Please design the last wheel of a screwdriving spindle's gear drive. It turns the output shaft at 300 rpm with up to 30 Nm, and reverses often. Its pinion has 18 teeth of module 1, pressure angle 20 degrees, shifted by +0.3, and runs 31.5 mm away at 2.5 times the speed. The shaft offers an 18 mm seat, ground 0.04 mm oversize for a press fit, that ends at a 20 mm shoulder, and a 6 x 6 x 18 key that stands 2.5 mm above the seat. Another wheel turns 23 mm ahead of that shoulder. The case leaves a round room of 48 mm diameter, with fluid grease. Gear play must stay small, since the tightening angle is read at the motor, but our shop has no means of grinding teeth after hardening. 300 wheels a year.

At 2.5:1 the wheel has 45 teeth. A shift of -0.3 balances the pinion's and keeps the centres at 31.5 mm. The tip diameter is then 46.4 mm, 0.8 mm clear of the room all round.

The width is 22 mm, which leaves 1 mm to the wheel ahead. The load is 30 / 0.0225 = 1,333 N, or 61 N per mm, and the nominal contact stress is about 1,030 MPa. That needs a hard flank, so the wheel is 16MnCr5, turned, broached, hobbed, tumbled and carburised 0.2 mm deep. The teeth are cut 0.06 mm thin, enough room for distortion in the quench without much play.

The bore is ground for a press fit, and both its ends have a 0.5 mm lead. The keyway's corners are rounded to 0.5 mm against quench cracks. The body is a plain disc, with about 9 mm between the keyway and the tooth roots.

The model, in CadQuery:

```python
"""Output wheel."""

from math import acos, cos, degrees, radians, sin, tan
import cadquery as cq

PRESSURE_ANGLE, SHIFT, BACKLASH = 20, 0.3, 0.06  # pinions +, wheels -; backlash comes off each gear, with room for the quench
MODULE_2 = 1
WHEEL_2 = 45
WIDTH_2 = 22
WHEEL_2_BORE = 18
KEY_6 = (6, 3.5, 2.8)
KEYWAY_R = 0.5
LEAD = 0.5
EDGE = 0.5


def polar(r, angle):
    return cq.Vector(r * cos(radians(angle)), r * sin(radians(angle)), 0)


def tip_radius(module, teeth, shift):
    return module * (teeth / 2 + 1 + shift)


def tooth_gaps(module, teeth, shift, width):
    """All that the hob takes from a blank, with a tooth on +x: involute flanks and rounded roots."""
    alpha, pitch_r = radians(PRESSURE_ANGLE), module * teeth / 2
    base, top, root = pitch_r * cos(alpha), tip_radius(module, teeth, shift) + 0.15, pitch_r - module * (1.25 - shift)
    thickness = module * (radians(90) + 2 * shift * tan(alpha)) - BACKLASH

    def half_gap(r):
        roll = acos(min(base / r, 1))
        return 180 / teeth - degrees(thickness / (2 * pitch_r) + tan(alpha) - alpha - tan(roll) + roll)

    foot = root + 0.3 * module
    radii = [foot + (top - foot) * k / 5 for k in range(6)]
    toe = half_gap(foot) - degrees(0.28 * module / root)

    def flank(side):
        return [
            cq.Edge.makeTangentArc(polar(root, side * toe), polar(1, side * (toe + 90)), polar(foot, side * half_gap(foot))),
            cq.Edge.makeSpline([polar(r, side * half_gap(r)) for r in radii]),
        ]

    peak = cq.Vector(top + 0.5, 0, 0)
    outline = cq.Wire.assembleEdges([
        cq.Edge.makeLine(polar(root, -toe), polar(root, toe)),
        *flank(1),
        cq.Edge.makeLine(polar(top, half_gap(top)), peak),
        cq.Edge.makeLine(peak, polar(top, -half_gap(top))),
        *reversed(flank(-1)),
    ])
    gap = cq.Solid.extrudeLinear(outline, [], cq.Vector(0, 0, width))
    return cq.Workplane("XY").polarArray(0, 180 / teeth, 360, teeth).eachpoint(gap)


module = MODULE_2
teeth = WHEEL_2
width = WIDTH_2
bore = WHEEL_2_BORE
key = KEY_6

tip, r = tip_radius(module, teeth, -SHIFT), bore / 2

blank = (
    cq.Workplane("XZ")
    .polyline([(r, LEAD), (r + LEAD, 0), (tip - EDGE, 0), (tip, EDGE),
               (tip, width - EDGE), (tip - EDGE, width), (r + LEAD, width), (r, width - LEAD)])
    .close()
    .revolve(360, (0, 0, 0), (0, 1, 0))
)

keyway = (
    cq.Workplane("XY")
    .box(r + key[2], key[0], width, centered=(False, True, False))
    .edges("|Z and >X")
    .fillet(KEYWAY_R)
)

result = blank.cut(tooth_gaps(module, teeth, -SHIFT, width)).cut(keyway)
```
